- One layer of the stationary iron core in a 5.5 kW, four-pole, 50 Hz motor. The core is 142 mm long and carries 5.9 mWb per pole.
- Outside: an aluminium housing, bored to 174.9 mm and shrunk on hot. It runs up to 50 K above its cold temperature.
- Inside: a rotor of 109.3 mm diameter, with a 0.35 mm radial air gap.
- Winding: 36 coil positions, every 10° from 0°. The wires are fed in from the bore through gaps of 3 mm.
- A locking screw with a 4 mm dog points inwards at 270°; its tip is at radius 85.0 mm.
- Four clamping strips, 6.0 mm wide, lie along the core at 45°, 135°, 225° and 315°. Their inner faces are at radius 84.8 mm.
- Needed: plates for 6,000 cores a year.

The plate must carry alternating flux with little loss and leave room for copper. I use insulated electrical steel M400-50A, 0.5 mm thick, so a core takes 284 plates. At 1.7 million a year, a progressive die is the clear process.

The 36 slots widen from 5.2 to 7.6 mm, which keeps the teeth about 4.9 mm wide all the way out. Nine teeth per pole then peak at about 1.5 T. The 13.5 mm yoke behind the slots carries half the pole flux at 1.5 to 1.6 T, and more where notches cut into it.

The outside is 175.1 mm, for 0.2 mm of grip. Aluminium outgrows steel by 11 × 10⁻⁶ × 175 × 50 = 0.1 mm when hot, which halves the grip, so the locking screw backs it up. A 4.5 mm notch, 2.5 mm deep, takes the dog. Four 6.1 mm notches take the strips, centred behind teeth, away from the slot bottoms.

The part in FreeCAD (millimetres):

```python
"""Stator plate."""

import FreeCAD as App
import Part
from FreeCAD import Vector

STATOR_D = 175
STATOR_BORE = 110
STATOR_SLOTS = 36
STATOR_GRIP = 0.1
CLEATS = range(45, 360, 90)
CLEAT_W = 6
CLEAT_DEPTH = 3
NOTCH_W, NOTCH_DEPTH = 4.5, 2.5  # for the dog of the screw that keys the stator
PLATE_T = 0.5  # laminations of electrical steel, with the C5 insulating coat that the strip is sold with

ORIGIN = Vector(0, 0, 0)
Z = Vector(0, 0, 1)


def stator_slots():
    """Pear-shaped slots that open to the bore."""
    bore = STATOR_BORE / 2
    half = [(-2, 1.5), (2, 1.5), (3, 2.6), (17, 3.8), (19, 2)]  # (depth from the bore, half width)
    points = [Vector(bore + x, -w, 0) for x, w in half]
    points += [Vector(bore + x, w, 0) for x, w in half[::-1]]
    slot = Part.Face(Part.makePolygon(points + points[:1])).extrude(Vector(0, 0, PLATE_T))
    return [slot.rotated(ORIGIN, Z, i * 360 / STATOR_SLOTS) for i in range(STATOR_SLOTS)]


def stator_notches():
    notch = Part.makeBox(
        NOTCH_W, 2 * NOTCH_DEPTH, PLATE_T, Vector(-NOTCH_W / 2, -STATOR_D / 2 - NOTCH_DEPTH, 0)
    )
    width = CLEAT_W + 0.1
    cleat = Part.makeBox(
        2 * CLEAT_DEPTH, width, PLATE_T, Vector(STATOR_D / 2 - CLEAT_DEPTH, -width / 2, 0)
    )
    return [notch] + [cleat.rotated(ORIGIN, Z, angle) for angle in CLEATS]


plate = Part.makeCylinder((STATOR_D + STATOR_GRIP) / 2, PLATE_T)
plate = plate.cut(Part.makeCylinder(STATOR_BORE / 2, PLATE_T))
plate = plate.cut(stator_slots() + stator_notches()).removeSplitter()

result = plate
Part.show(result)
```
